We need a top plate for a small tracked robot, on which customers mount their own equipment. It closes a box 100 mm wide and 139 mm long. Measured from the middle, with y rearward, it screws to four M3 standoffs at x ±22, y ±56 mm; the box's walls end 0.3 mm lower.

It carries 0.3 kg anywhere between the standoffs. It must take a standard servo, body 40 x 20 mm, lying lengthwise on the centreline at y 17 mm, with M3 screws at 49 x 10 mm and its lead leaving at the rear end. Leads up to 5 mm thick come up from a circuit board that lies between y -64.5 and y -26.5 mm. Under the servo's place stands the battery holder, which leaves 9 mm free below the plate; when a servo is fitted, the holder moves onto the plate. It is 77.5 x 56.5 mm, with two M3 screws 45 mm apart on its long centreline. Along each side lies a gearmotor, from x 28.7 to 47.5 mm and from y -61 to y 2 mm, as little as 1.25 mm below the plate. Other accessories use M3 screws in places we can't foresee. Use is indoors. Build 3,000 a year; there is no budget for a press die.

A flat plate does all of this. I make it 100 x 139 mm, flush with the box, from 2.5 mm aluminium 5052-H32. It is turret-punched, because standard tools make the many openings without a die, then tumbled and anodised.

The servo drops into a 41 x 20.5 mm window, with a 5 mm notch at its rear end for the lead. It reaches more than 20 mm below the plate, so the battery holder must come out first. The holder then lies crosswise on the plate, in front of the servo, with its screws in the inner ends of the two front angled slots. There it juts out 3.6 mm at the front and covers two standoff screws and the lead holes, so it must stand on 10 mm spacers, which leave the leads room to bend. Three 7 mm holes near the board pass other leads. Rows of 3.2 mm slots at 8 mm pitch run down both sides, with angled slots and single holes toward the corners, so M3 parts of many sizes find a place. An M3 nut and its screw's end need about 3 mm below the plate, which the gearmotors don't leave. Nuts must therefore stay off the outer slots from y -32 to y 0 mm, and off the three outermost holes and the angled slot's outer end at each front corner.

The weakest line crosses the window and four slots, where 41.5 mm of metal is left. With 3 N in mid-span, the moment is 3 x 112/4 = 84 N mm and the stress about 2 MPa, so the openings cost no useful strength. The standoff holes are 3.4 mm, which gives the four screws some play.

CAD program (build123d, mm):

```python
"""Deck."""

from build123d import *

BOTH = (1, -1)
SHEET = 2.5
BODY_W, BODY_L = 100, 139
STANDOFFS = [(sx * 22, sy * 56) for sx in BOTH for sy in BOTH]
SLOT_W = 3.2
SLOT_LONG = 12
SLOT_SHORT = 7
M3_CLEAR = 3.4
CABLE_HOLE = 7
PITCH = 8  # of the accessory pattern
SERVO_L, SERVO_W, SERVO_Y, SERVO_HOLES = 41, 20.5, 17, (10, 49)  # window for a standard servo; the battery holder then moves onto the deck
SERVO_NOTCH = 5  # in the window's rear end, for the servo's lead
DECK_OPENINGS = [
    *[(x, y, M3_CLEAR, M3_CLEAR, 0) for x, y in STANDOFFS],
    *[(x, y, CABLE_HOLE, CABLE_HOLE, 0) for x, y in ((-5, -25), (5, -36), (-5, -47))],
    (0, SERVO_Y + SERVO_L / 2, SERVO_NOTCH, SERVO_NOTCH, 0),
    *[(sx * SERVO_HOLES[0] / 2, SERVO_Y + sy * SERVO_HOLES[1] / 2, SLOT_W, SLOT_W, 0) for sx in BOTH for sy in BOTH],
    *[(sx * 26, sy * 42, SLOT_LONG, SLOT_W, -sx * sy * 40) for sx in BOTH for sy in BOTH],
    *[(sx * x, sy * y, SLOT_W, SLOT_W, 0) for x, y in ((5.5, 60), (30, 53), (38, 53), (38, 45), (15, 45)) for sx in BOTH for sy in BOTH],
    *[(s * 38, PITCH * k, SLOT_LONG, SLOT_W, 0) for s in BOTH for k in range(-4, 5)],
    *[(s * 24, PITCH * k, SLOT_SHORT, SLOT_W, 0) for s in BOTH for k in range(-3, 4)],
]


def openings(plane, rows):
    """Slots and holes on a plane."""
    with BuildSketch(plane) as pattern:
        for u, v, length, width, angle in rows:
            with Locations((u, v)):
                if length > width:
                    SlotOverall(length, width, rotation=angle)
                else:
                    Circle(width / 2)
    return pattern.sketch


with BuildPart() as deck:
    with BuildSketch():
        Rectangle(BODY_W, BODY_L)
        with Locations((0, SERVO_Y)):
            RectangleRounded(SERVO_W, SERVO_L, 1, mode=Mode.SUBTRACT)
    extrude(amount=SHEET)
    extrude(openings(Plane.XY, DECK_OPENINGS), SHEET, both=True, mode=Mode.SUBTRACT)

result = deck.part
```
